- Top of a spraying drone's body, 43 mm above the bottom plate. Datum: body centre, x right as seen from the nose, y aft, in mm.
- Arm clamps below it: centres (±162, 0), (±118, 0), (±146.6, ±138.5), (±129.1, ±98.2). M4 bolts sit 22 each side, across the arm; corner arms run 66.5° from x. Another M4 enters each inner clamp's centre.
- M3 pillars: (±72, ±40), (0, ±97), (±161.4, ±108.1), (±40, 218.6); also (104.5, 16.8), (108.4, 92.5), (-139.1, 79.1) and their opposites through the centre.
- M6 tank bolts: (±105, -122), (±105, 161).
- A 112 mm round power board lies centrally below; its plugs are reached from above.
- Antenna with a 40 mm foot at (0, 170).
- A pump lead drops past the front at (78, -163).
- Each outer clamp pushes up with 1.2 kN.
- 200 a year; damp and dusty.

The plate ties six arms together and must still open over the power board. I rout it from 2.5 mm phenolic laminate: it insulates, needs no tool at 200 a year, and outline and holes come from one set-up. The 1.2 kN at an outer clamp spreads over the clamp's back, next to its two bolts.

The central hatch is 116 x 150 mm with 20 mm corners, so the whole 112 mm board can be reached. A second window, 110 x 32 mm, lies aft of it. The 35 mm strip between them carries the pillar at y = 97, and solid plate remains under the antenna. The front edge stops near y = -150, which lets the pump lead pass.

Holes are 3.4, 4.5 and 6.6 mm for M3, M4 and M6, and the outer corners have a 5 mm radius. The weak place is the tail: the two M3 holes there have only 1.7 mm of laminate outside them.

The part in CadQuery (millimetres):

```python
"""Upper plate."""

import math
import cadquery as cq

ARMS = range(6)
CORNER_ARMS = (1, 2, 4, 5)
ROTOR_RADIUS, ARM_Z = 700, 355
CORNER_ANGLE = 66.5
HEADINGS = [0, CORNER_ANGLE, 180 - CORNER_ANGLE, 180, 180 + CORNER_ANGLE, 360 - CORNER_ANGLE]
SIDE_REACH, CORNER_REACH = 300, 272  # from the fold to the rotor
REACHES = [SIDE_REACH, CORNER_REACH, CORNER_REACH] * 2
CLEAR = {3: 3.4, 4: 4.5, 5: 5.5, 6: 6.6}
PLATE = 2.5
CLAMP_AT = (-238, -282)
CLAMP_BOLT = 22
STANDOFF_D = 7
STANDOFFS = [(72, 40), (-72, 40), (72, -40), (-72, -40), (0, 97), (0, -97)]
PLATE_SIDE, PLATE_FLANK, PLATE_CORNER = (170, 27), [(-320, 29.3), (-250, 29.3), (-230, 25.5), (-230, -27)], 5
UPPER_NOSE = (60, -150)
PLATE_TAIL = (54, 222)
HATCH = (116, 150)
TAIL_WINDOW = (110, 32, 126)
CANOPY_ROUND = 8
CANOPY_WALL = 1.5
CANOPY_DRAFT = 3
CANOPY_FOOT = 315
FLANK_Y, TAIL_Y = 27, 220
LEAN = math.tan(math.radians(CANOPY_DRAFT))
POST_AT = -260
TAIL_POST_X = 40
POST_HOLE = 5.8
INNER_D = 35
TUBE_WALL = 1.5
INNER_FROM = -292
TANK_BOLTS = [(x, y) for y in (-122, 161) for x in (105, -105)]


def polar(radius, angle):
    return radius * math.cos(math.radians(angle)), radius * math.sin(math.radians(angle))


def frame(x, y, z=0, heading=0):
    return cq.Location((x, y, z), (0, 0, 1), heading)


def spot(at, x, y):
    """A point of the frame `at`, in plan, in the frame outside it."""
    return (at * frame(x, y)).toTuple()[0][:2]


MOTORS = [frame(*polar(ROTOR_RADIUS, 60 * k), ARM_Z, HEADINGS[k]) for k in ARMS]
FOLDS = [MOTORS[k] * frame(-REACHES[k], 0) for k in ARMS]
OUTSIDE = {1: -1, 2: 1, 4: -1, 5: 1}  # the side of each corner arm that faces the waist
CLAMP_BOLTS = [spot(at, x, y) for at in FOLDS for x in CLAMP_AT for y in (CLAMP_BOLT, -CLAMP_BOLT)]
KEEPERS = [spot(at, CLAMP_AT[1], 0) for at in FOLDS]
LIMITS = [spot(at, INNER_FROM - STANDOFF_D / 2, (INNER_D - TUBE_WALL) / 2) for at in FOLDS]
SKIN = (CANOPY_ROUND - CANOPY_WALL) / math.cos(math.radians(CANOPY_DRAFT)) - (ARM_Z - CANOPY_FOOT) * LEAN
POSTS = [FOLDS[k] * frame(POST_AT, OUTSIDE[k] * (FLANK_Y + SKIN), 0, 90 * OUTSIDE[k]) for k in CORNER_ARMS] + [
    frame(x, TAIL_Y + SKIN, ARM_Z, 90) for x in (TAIL_POST_X, -TAIL_POST_X)]
POST_HOLES = [spot(at, -POST_HOLE, 0) for at in POSTS]


def plate_outline(nose):
    rear = [spot(FOLDS[1], x, -y) for x, y in PLATE_FLANK]
    half = [nose] + [(x, -y) for x, y in rear[::-1]] + [(PLATE_SIDE[0], -PLATE_SIDE[1]), PLATE_SIDE] + rear + [PLATE_TAIL]
    return half + [(-x, y) for x, y in half[::-1]]


def window(width, height, corner):
    """A cutter for an opening with rounded corners."""
    return cq.Workplane("XY").box(width, height, PLATE, centered=(True, True, False)).edges("|Z").fillet(corner)


result = (
    cq.Workplane("XY")
    .polyline(plate_outline(UPPER_NOSE)).close()
    .extrude(PLATE)
    .edges("|Z").fillet(PLATE_CORNER)
    .pushPoints(CLAMP_BOLTS + KEEPERS).circle(CLEAR[4] / 2).cutThruAll()
    .pushPoints(STANDOFFS + LIMITS + POST_HOLES).circle(CLEAR[3] / 2).cutThruAll()
    .pushPoints(TANK_BOLTS).circle(CLEAR[6] / 2).cutThruAll()
    .cut(window(*HATCH, 20))
    .cut(window(*TAIL_WINDOW[:2], 12).translate((0, TAIL_WINDOW[2], 0)))
)
```
